- Light strip that wraps a front corner of a robot's shell and shows which way it will turn. It must hide the single LEDs.
- Slot: 12 mm high in a 3 mm ABS wall, round a corner of about 115 mm radius. Straight across the corner, its inner edges are 164 mm apart.
- Datum: the slot's middle. The lens goes in from inside, straight along the corner's bisector.
- It carries the LED board: flat, 76 × 25 mm, with two 2.4 mm holes on its short middle line, 9.5 mm above and below the datum.
- Flush outside; kicked and wiped.
- Room inside: 20 mm above and below the slot.
- Both corners use the same part: 1000 a year.

A strip that bends round a corner and holds a board is a moulding. I choose light-diffusing polycarbonate because it sits at shoe height.

The plug is about 11 mm high and 161 mm long. It has to pass the slot's inner edges in one straight push, so it is 3 mm shorter than the gap between them. The slot's outer edges are wider apart, about 169 mm, so the plug alone leaves a pocket 3 mm deep at each end, about 6 mm wide toward the nose and 4.5 mm toward the side. A longer plug can't close them: what fills the outer edges doesn't pass the inner ones. So I bond the lens with a two-part polyurethane paste, which holds on both ABS and polycarbonate, and fill both pockets with it, about 0.3 cm³ a lens. The flange is their floor, and the paste is struck off flush with the wall before it sets. Behind the plug a flange, about 169 × 26 mm, is bonded to the wall. A hollow from behind keeps face, rim and flange at 2 mm.

Two bosses on the flange take 2.2 mm tapping screws for the board. They are about 8.5 mm long because the board is flat and the flange curves: at the board's ends the flange comes about 7 mm closer. The lens is the same above and below its middle line, so turned over it fits the other corner and one mould serves both.

The model, in build123d:

```python
"""Front lens. The origin lies midway on the straight line between the slot's ends, 36 mm behind the middle of the lens's face."""

import functools
import math
from build123d import *

WALL = 3  # formed ABS shells
HALF_W, NOSE_Y, TAIL_Y = 214, -252, 250
NOSE_R, SHOULDER_R, TAIL_R = 560, 115, 60
SHELL_DRAFT = 1
SHELL_LOW_Z = 46
LIGHT_H, LENS_T, LENS_PLAY, LENS_DRAFT, LENS_FLANGE_H = 12, 2, 0.15, 0.6, 27
FRONT_LIGHT = dict(z=79, slot_x=(109, 190), slot_y=(-215, -108), middle=(161, -173.5), angle=51.5, length=161, root_z=-9, board_z=22.5, board=76)  # angle: off the nose
LIGHT_SCREWS = [(0, 9.5), (0, -9.5)]
UP = (Align.CENTER, Align.CENTER, Align.MIN)


def sin(degrees):
    return math.sin(math.radians(degrees))


def cos(degrees):
    return math.cos(math.radians(degrees))


def tan(degrees):
    return math.tan(math.radians(degrees))


def rounded_path(points, closed=False):
    """Lines through points (u, v); a third number rounds that corner."""
    edges, ends, n = [], [], len(points)
    for k, p in enumerate(points):
        corner = Vector(p[0], p[1])
        if len(p) < 3 or not p[2]:
            ends.append((corner, corner))
            continue
        back, on = ((Vector(*points[i % n][:2]) - corner).normalized() for i in (k - 1, k + 1))
        half = back.get_angle(on) / 2
        ends.append((corner + back * (p[2] / tan(half)), corner + on * (p[2] / tan(half)), corner + (back + on).normalized() * (p[2] / sin(half) - p[2])))
    for k, end in enumerate(ends):
        if len(end) == 3:
            edges.append(Edge.make_three_point_arc(end[0], end[2], end[1]))
        if (k < n - 1 or closed) and (ends[(k + 1) % n][0] - end[1]).length > 1e-6:
            edges.append(Edge.make_line(end[1], ends[(k + 1) % n][0]))
    return Wire(edges)


def upward(face):
    return face if face.normal_at().Z > 0 else -face


def outline(points):
    """A face within points (u, v), with rounded corners where a radius is given."""
    return upward(Face(rounded_path(points, closed=True)))


def both_halves(points):
    return [*points, *((-p[0], *p[1:]) for p in points[::-1])]


def mirrored(parts):
    """A face from the right half of its outline: lines (two points) and arcs (three)."""
    parts = parts + [[(-x, y) for x, y in part] for part in parts if abs(part[0][0] + part[-1][0]) > 1e-6]
    return upward(Face(Wire([Edge.make_three_point_arc(*part) if len(part) == 3 else Edge.make_line(*part) for part in parts])))


def plan(inset=0.0):
    """The chassis from above: a bowed nose, round shoulders, straight sides and a flat tail."""
    cx = HALF_W - SHOULDER_R
    turn = math.degrees(math.asin(cx / (NOSE_R - SHOULDER_R)))
    cy = NOSE_Y + NOSE_R - (NOSE_R - SHOULDER_R) * cos(turn)
    shoulder = [(cx + (SHOULDER_R - inset) * sin(a), cy - (SHOULDER_R - inset) * cos(a)) for a in (turn, 50, 90)]
    tail = [(HALF_W - TAIL_R + (TAIL_R - inset) * cos(a), TAIL_Y - TAIL_R + (TAIL_R - inset) * sin(a)) for a in (0, 45, 90)]
    flip = lambda p: (-p[0], p[1])
    return mirrored([[flip(shoulder[0]), (0, NOSE_Y + inset), shoulder[0]], shoulder, [shoulder[2], tail[0]], tail, [tail[2], flip(tail[2])]])


def shell_inset(z):
    return (z - SHELL_LOW_Z) * tan(SHELL_DRAFT)


def slot(ends, z, height=LIGHT_H):
    with BuildSketch(mode=Mode.PRIVATE) as sketch:
        with Locations((sum(ends) / 2, z)):
            SlotOverall(abs(ends[1] - ends[0]), height)
    return sketch.sketch.face()


def light_plane(light):
    """A left-hand light's own frame: z out of the chassis, y up."""
    a = light["angle"]
    return Plane((*light["middle"], light["z"]), (cos(a), sin(a), 0), (sin(a), -cos(a), 0))


def light_wall(light, inset):
    return light_plane(light).to_local_coords(Solid.extrude(Pos(0, 0, light["z"] - 40) * plan(inset + shell_inset(light["z"])), (0, 0, 80)))


def pane_forms(wall, length, height, flange_h, deep):
    """A pane that fills a slot in a wall, with a flange behind it: its outside, what lies behind the flange, and its hollow."""
    def through(face, inset):
        return extrude(Pos(0, 0, deep) * face, 60, taper=LENS_DRAFT, mode=Mode.PRIVATE) & wall(inset)

    plug = slot((-length / 2, length / 2), 0, height - 2 * LENS_PLAY)
    flange = outline(both_halves([(length / 2 + 4, y, 4) for y in (-flange_h / 2, flange_h / 2)]))
    hollow = slot((LENS_T - length / 2, length / 2 - LENS_T), 0, height - 2 * LENS_PLAY - 2 * LENS_T)
    return through(plug, 0).fuse(through(flange, WALL + LENS_PLAY)), wall(WALL + LENS_PLAY + LENS_T), through(hollow, LENS_T)


def light_forms(light):
    return pane_forms(functools.partial(light_wall, light), light["length"], LIGHT_H, LENS_FLANGE_H, light["root_z"])


def light_bosses(light):
    with BuildPart() as bosses:
        with Locations(*[(x, y, light["board_z"]) for x, y in LIGHT_SCREWS]):
            Cone(2.3, 2.5, 14, align=UP)
            Cone(0.95, 0.8, 14, align=UP, mode=Mode.SUBTRACT)
        add(light_wall(light, WALL + LENS_T / 2), mode=Mode.INTERSECT)
    return bosses.part


light = FRONT_LIGHT  # beyond the plug's ends, adhesive fills the slot flush

outside, behind, hollow = light_forms(light)
with BuildPart() as pane:
    add(outside)
    add(behind, mode=Mode.SUBTRACT)
    add(hollow, mode=Mode.SUBTRACT)
    add(light_bosses(light))

result = pane.part
```
